- Closes the back of a servo motor, carries its floating bearing and is the base for encoder and cover. Datum: joint face to the housing z = 0, rearward positive.
- Housing: 129 mm across, with cooling grooves up to 2.7 mm deep along its outside, 121 mm bore, M5 threads on a 136 mm circle from 59°, and a 3 mm dowel standing out 4 mm at (-52.5, 37.5).
- Bearing: 47 mm outside, z = -9 to 5, 230 N radial. It must slide as the shaft warms but not creep round. A wave washer behind it works in a 2 mm gap and pushes with about 100 N.
- Encoder feet: two M3 screws on a 57 mm circle at 0° and 180°, on a face at z = 12.
- Shaft: 19 mm thick behind the bearing, where it runs on through this piece to the encoder.
- Cover: 76 mm bore on the same face, with four M3 screws on a 107 mm circle from 59°.
- Both joints take 1.5 mm O-rings for IP65.
- Must fit a 130 mm square, with its corners clear of the motor's four M8 mounting bolts on a 145 mm circle from 45°. 20,000 a year.

Bearing and cover centre on this piece; the encoder centres on the shaft, and its feet keep it from turning. It is die cast in A380, and the seats are turned.

- **Bearing bore:** 47 mm, running 2 mm past the bearing to give the wave washer its gap. The boss is 55 mm outside, a 4 mm wall, or about 3 mm at the O-ring groove. A groove at the middle of the bearing takes an O-ring that grips the ring against creep yet lets it slide.
- **Spigots:** 120.96 mm forward and 75.96 mm rearward, each 6 mm long with its own O-ring groove.
- **Floor:** 4 mm thick, with four ribs between boss and rim.
- **Threads:** the M3 holes for feet and cover end blind in bosses on the inside, so no screw opens a path for water into the motor.
- **M5 heads:** sunk 6 mm, so they end below the rear face.

The model, in build123d:

```python
"""Rear shield. Z = 0 is the joint face; constants that end in _Z are measured from the motor's mounting face, 116 mm further forward."""

from math import cos, radians, sin, tan
from build123d import *

STOCK = 0.5
LEAD_IN = 0.5
SPIGOT_PLAY = 0.04
TAP_DRILL = {3: 2.5, 4: 3.3, 5: 4.2, 6: 5}
PITCH = {3: 0.5, 4: 0.7, 5: 0.8, 6: 1}
CLEAR = {3: 3.4, 5: 5.5}
FLANGE = 130
FLANGE_T = 14
SHIELD_WALL = 4
POCKET_LAND = 1
POCKET_R = 1.2
POCKET_DRAFT = 3
HOUSING_L = 102
REAR_T = 12
REAR_EDGE = 0.5
REAR_Z = FLANGE_T + HOUSING_L
HOUSING_W, SIDE_W, TUBE_D = 129, 82, 128
GROOVE_DEEP = 2.7
CHEEK_GROOVE_DEEP = 1
TIE_CIRCLE = 136
TIE_ANGLE = 59
TIE_BORE = 10.5
REAR_TIE_BORE = 9.5
REAR_TIE_SINK = 6
DOWEL_L = 10
DOWEL_IN = 6
DOWEL_HOLE = 3.1
DOWEL_AT = (-52.5, 37.5)
REAR_SEAT = 121
COVER_SEAT = 76
SEAT_L = 6
GLAND_W = 2
GLAND_DEEP = 1.15
GLAND_FROM = 1.4
LUG_CIRCLE = 107
LUG_THREAD = 7
FOOT_THREAD = 8.5
REAR_BEARING, REAR_BEARING_Z = (20, 47, 14), 107  # 6204, floating
REAR_BOSS_D = 55
REAR_BOSS_Z = 106
WAVE_GAP = 2
FOOT_CIRCLE = 57
REAR_BEARING_END_Z = REAR_BEARING_Z + REAR_BEARING[2]
CREEP_Z, CREEP_GLAND_D = REAR_BEARING_Z + REAR_BEARING[2] / 2, REAR_BEARING[1] + 2.6  # O-ring that keeps the floating ring from creeping round
CREEP_GLAND = (CREEP_Z - REAR_Z - GLAND_W / 2, CREEP_Z - REAR_Z + GLAND_W / 2)
FROM_TOP = (Align.CENTER, Align.CENTER, Align.MAX)


def turned(point, angle):
    x, y, a = *point, radians(angle)
    return x * cos(a) - y * sin(a), x * sin(a) + y * cos(a)


def on_circle(diameter, count, start=0):
    return [turned((diameter / 2, 0), start + k * 360 / count) for k in range(count)]


TIES = on_circle(TIE_CIRCLE, 4, TIE_ANGLE)
LUGS = on_circle(LUG_CIRCLE, 4, TIE_ANGLE)
FEET = on_circle(FOOT_CIRCLE, 2)


def mouth(diameter, z, way, size=LEAD_IN):
    """Lead-in of a bore that starts at z and runs along way."""
    return [(diameter / 2 + size, z), (diameter / 2, z + way * size)]


def nose(diameter, z, way, size=LEAD_IN):
    """Lead-in of a shaft step or spigot that starts at z and runs along way."""
    return [(diameter / 2 - size, z), (diameter / 2, z + way * size)]


def spigot(seat, face, way):
    """A spigot that stands on a face and points along way."""
    d = seat - SPIGOT_PLAY
    return [*nose(d, face + way * SEAT_L, -way), (d / 2, face)]


REAR_SPIGOT = spigot(REAR_SEAT, 0, -1)
COVER_SPIGOT = spigot(COVER_SEAT, REAR_T, 1)
WAVE_FLOOR = REAR_BEARING_END_Z + WAVE_GAP - REAR_Z
REAR_BORE = [*mouth(REAR_BEARING[1], REAR_BOSS_Z - REAR_Z, 1), (REAR_BEARING[1] / 2, WAVE_FLOOR), (18, WAVE_FLOOR),
             (18, WAVE_FLOOR + 1), (11, WAVE_FLOOR + 1), (11, REAR_T + 1)]


def ring(points, blends=(), radius=1.2):
    """The solid that a (radius, z) outline sweeps about Z, with the corners numbered in blends rounded."""
    with BuildPart() as part:
        with BuildSketch(Plane.XZ) as outline:
            with BuildLine():
                Polyline(*points, close=True)
            make_face()
            if blends:
                fillet([outline.vertices().sort_by_distance((*points[k], 0))[0] for k in blends], radius)
        revolve(axis=Axis.Z)
    return part.part


def bore(contour):
    """What a boring bar takes out inside a contour."""
    (r, z), end = contour[0], contour[-1][1]
    out = z + (1 if z > end else -1)
    return ring([(0, out), (r, out), *contour, (0, end)])


def around(contour):
    """What a turning tool takes off outside a spigot, down to the face that it stands on."""
    (r, z), end = contour[0], contour[-1][1]
    out = z + (1 if z > end else -1)
    return ring([(FLANGE, out), (r, out), *contour, (FLANGE, end)])


def tube(inner, outer, start, end):
    return ring([(inner / 2, start), (outer / 2, start), (outer / 2, end), (inner / 2, end)])


def gland(seat, face, way):
    """O-ring groove in a spigot."""
    return tube(seat - 2 * GLAND_DEEP, seat + 1, face + way * GLAND_FROM, face + way * (GLAND_FROM + GLAND_W))


def drill_depth(size, thread):
    return thread + 3 * PITCH[size]


def drilled(diameter, depth):
    """A blind hole along -Z with the drill's point."""
    r = diameter / 2
    return ring([(0, 0), (r, 0), (r, -depth), (0, -depth - r * tan(radians(20)))])


def tapped(size, thread):
    """A blind tapped hole along -Z."""
    r, depth = TAP_DRILL[size] / 2, drill_depth(size, thread)
    return ring([(0, 0), (size / 2, 0), (size / 2, -thread), (r, -thread), (r, -depth), (0, -depth - r * tan(radians(20)))])


def body_outline(over=0):
    """Square with its corners relieved for the mounting bolts."""
    with BuildSketch() as outline:
        for angle in (0, 90):
            RectangleRounded(HOUSING_W + over, SIDE_W + over, 1 + over, rotation=angle)
        Circle((TUBE_D + over) / 2)
    return outline.sketch


def rim_pockets(seat, face, floor):
    # Core out a shield's rim from its joint face, inside the roots of the grooves: the housing's end shuts each pocket all round
    reach = HOUSING_W / 2 - GROOVE_DEEP - POCKET_LAND
    to_cheek, to_screw = SIDE_W / 2 - CHEEK_GROOVE_DEEP - POCKET_LAND, TIES[0][0] - TIE_BORE / 2 - POCKET_LAND
    with BuildPart() as side:
        for hand, wide in ((1, to_cheek), (-1, to_screw)):
            for z in (face, floor):
                with BuildSketch(Plane.XY.offset(z)):
                    Rectangle(reach - POCKET_R, wide - POCKET_R, align=(Align.MIN, Align.MIN if hand > 0 else Align.MAX))
                    Circle(seat / 2 + 0.8 + POCKET_R, mode=Mode.SUBTRACT)
                    offset(amount=POCKET_R - abs(z - face) * tan(radians(POCKET_DRAFT)))
            loft(ruled=True)
    with BuildPart() as part:
        with PolarLocations(0, 4):
            add(side.part)
    return part.part


def rear_pockets():
    return rim_pockets(REAR_SEAT, -STOCK, REAR_T - SHIELD_WALL - 1)


def rear_shield_casting():
    floor, seat, boss, cover = REAR_T - SHIELD_WALL, REAR_SEAT / 2, REAR_BOSS_Z - REAR_Z, COVER_SEAT / 2
    with BuildPart() as part:
        with BuildSketch(Plane.XY.offset(-STOCK)):
            add(body_outline(FLANGE - HOUSING_W))
        extrude(amount=REAR_T + 2 * STOCK, taper=1)
        chamfer(part.faces().sort_by(Axis.Z)[-1].edges(), REAR_EDGE + STOCK)
        add(ring([(0, -SEAT_L), (seat + 0.4, -SEAT_L), (seat + 0.7, 0), (0, 0)]))
        # Cover spigot round the encoder's floor
        add(ring([(0, REAR_T), (cover + 0.7, REAR_T), (cover + 0.4, REAR_T + SEAT_L), (0, REAR_T + SEAT_L)]))
        add(ring([(0, REAR_T), (cover - 3.7, REAR_T), (cover - 3.3, REAR_T + SEAT_L), (0, REAR_T + SEAT_L)], blends=(1,), radius=0.8), mode=Mode.SUBTRACT)
        # Room for the leads, bearing boss, ribs and the bosses of the encoder's feet
        add(ring([(0, floor), (seat - 3.6, floor), (seat - 3, -SEAT_L), (0, -SEAT_L)], blends=(1,)), mode=Mode.SUBTRACT)
        add(ring([(0, floor + 1), (REAR_BOSS_D / 2 + 3, floor + 1), (REAR_BOSS_D / 2 + 3, floor), (REAR_BOSS_D / 2 + 0.8, floor),
                  (REAR_BOSS_D / 2, boss), (0, boss)], blends=(3,)))
        with BuildSketch(Plane.XY.offset(floor + 1)):
            with PolarLocations((REAR_BOSS_D / 2 + seat) / 2 - 1, 4, 45):
                Rectangle(seat - REAR_BOSS_D / 2, 3.5)
        extrude(amount=-7, taper=3)
        with Locations(*[(x, y, floor + 1) for x, y in FEET]):
            Cone(3.2, 3.6, 10, align=FROM_TOP)
        # Bosses that keep the holes of the cover screws blind
        with BuildSketch(Plane.XY.offset(floor + 1)):
            with PolarLocations(LUG_CIRCLE / 2 + 1, 4, TIE_ANGLE):
                SlotCenterToCenter(2, 7)
        extrude(amount=-7.5, taper=3)
        # Cored bore
        add(bore([(REAR_BEARING[1] / 2 - 0.3, boss), (REAR_BEARING[1] / 2 - 1, WAVE_FLOOR - 0.3), (17.6, WAVE_FLOOR - 0.3), (17.5, WAVE_FLOOR + 0.7),
                  (10.6, WAVE_FLOOR + 0.7), (10.2, REAR_T + 1)]), mode=Mode.SUBTRACT)
        # Cored screw holes
        with Locations(*[(x, y, REAR_T + STOCK) for x, y in TIES]):
            Cone(REAR_TIE_BORE / 2 - 0.7, REAR_TIE_BORE / 2 - 0.3, REAR_TIE_SINK, align=FROM_TOP, mode=Mode.SUBTRACT)
            Cone(CLEAR[5] / 2 - 0.7, CLEAR[5] / 2, REAR_T + 2 * STOCK, align=FROM_TOP, mode=Mode.SUBTRACT)
        add(rear_pockets(), mode=Mode.SUBTRACT)
    return part.part


with BuildPart() as part:
    add(rear_shield_casting())
    add([around(REAR_SPIGOT), around(COVER_SPIGOT), bore(REAR_BORE)], mode=Mode.SUBTRACT)
    add([gland(REAR_SEAT, 0, -1), gland(COVER_SEAT, REAR_T, 1)], mode=Mode.SUBTRACT)
    add(tube(REAR_BEARING[0], CREEP_GLAND_D, *CREEP_GLAND), mode=Mode.SUBTRACT)
    with Locations((0, 0, REAR_T)):
        with Locations(*TIES):
            CounterBoreHole(CLEAR[5] / 2, REAR_TIE_BORE / 2, REAR_TIE_SINK)
        with Locations(*FEET):
            add(tapped(3, FOOT_THREAD), mode=Mode.SUBTRACT)
        with Locations(*LUGS):
            add(tapped(3, LUG_THREAD), mode=Mode.SUBTRACT)
    with Locations(Location((*DOWEL_AT, 0), (180, 0, 0))):
        add(drilled(DOWEL_HOLE, DOWEL_L - DOWEL_IN + 1), mode=Mode.SUBTRACT)

result = part.part
```
